Twelve coils in a servo motor have to be joined in star and brought to one three-way socket. Every third coil belongs to the same phase, and the four coils of a phase are in series. Design the piece that does this, 10,000 a year.

Looking along the motor's axis, with x toward the socket:
- Each coil has two ends of 1.1 mm wire. For the coil on the x axis they stand at (24.9, ±3.33); the others follow every 30°. The ends rise along posts that lie between them, and may spring outward, away from the post, before soldering.
- The posts' tops carry your piece, all at one height.
- Socket pins, 1.8 mm across, at (21.9, 0) and (21.9, ±3.8).
- The housing's bore is 55.5 mm. A brake hub 25.8 mm across its corners passes through the middle at assembly.

Current is 10 A steady and 30 A for 3 s, on up to 60 V. The assembly is varnished and baked afterward. At rated torque, in air of 40 °C, the windings reach about 120 °C.

Twenty-four wire ends in a thin ring are too many to join by hand, so a printed board does it. FR4, 1.6 mm thick, spans between the twelve posts. It has to be a grade with a glass transition of 170 °C: ordinary FR4 begins to soften at about 130 °C, too close to the windings' 120 °C. Heavy copper on four layers gives each phase and the star point a layer of its own; the 30 A peak is still to be tested.

The ring is 54 mm outside, 0.75 mm clear of the housing all round. Its 28 mm bore passes the hub with 1.1 mm to spare at the corners.

The wire ends get slots of 2.8 x 1.4 mm instead of round holes. A wire that lies against its post stands at the slot's inner end, and one that has sprung away still enters. Across the slot there is 0.3 mm of play for solder. About 0.95 mm of board remains outside the slots.

The socket's pins have round holes of 2 mm, since a moulded socket holds them in place.

CAD program (FreeCAD, mm):

```python
"""Connection board."""

import FreeCAD as App
import Part
from FreeCAD import Vector

TEETH = 12
TOOTH_W = 3.6
BOBBIN_WALL = 0.93
WIRE_PITCH = 1.2
LEAD_OUT = 24.9
BOARD_D = 54
BOARD_BORE = 28
BOARD_T = 1.6
LEAD_HOLE, PHASE_HOLE, PHASE_PAD_OUT, PHASE_PITCH = (2.8, 1.4), 2, 21.9, 3.8  # plated slots take a wire end that has sprung off its post
BARREL_R = TOOTH_W / 2 + BOBBIN_WALL
FIRST_LAYER = BARREL_R + WIRE_PITCH / 2
LEAD_SLOTS = [(LEAD_OUT, side * (FIRST_LAYER + (LEAD_HOLE[0] - LEAD_HOLE[1]) / 2)) for side in (1, -1)]
PHASE_PADS = [(PHASE_PAD_OUT, k * PHASE_PITCH) for k in (-1, 0, 1)]


def lead_slot(x, y):
    r = LEAD_HOLE[1] / 2
    h = LEAD_HOLE[0] / 2 - r
    wire = Part.Wire([
        Part.LineSegment(Vector(x + r, y - h, 0), Vector(x + r, y + h, 0)).toShape(),
        Part.Arc(Vector(x + r, y + h, 0), Vector(x, y + h + r, 0), Vector(x - r, y + h, 0)).toShape(),
        Part.LineSegment(Vector(x - r, y + h, 0), Vector(x - r, y - h, 0)).toShape(),
        Part.Arc(Vector(x - r, y - h, 0), Vector(x, y - h - r, 0), Vector(x + r, y - h, 0)).toShape(),
    ])
    return Part.Face(wire).extrude(Vector(0, 0, BOARD_T))


holes = [Part.makeCylinder(BOARD_BORE / 2, BOARD_T)]
for x, y in LEAD_SLOTS:
    slot = lead_slot(x, y)
    for i in range(TEETH):
        holes.append(slot.rotated(Vector(0, 0, 0), Vector(0, 0, 1), i * 360 / TEETH))
for x, y in PHASE_PADS:
    holes.append(Part.makeCylinder(PHASE_HOLE / 2, BOARD_T, Vector(x, y, 0)))

board = Part.makeCylinder(BOARD_D / 2, BOARD_T).cut(holes)

result = board
Part.show(result)
```
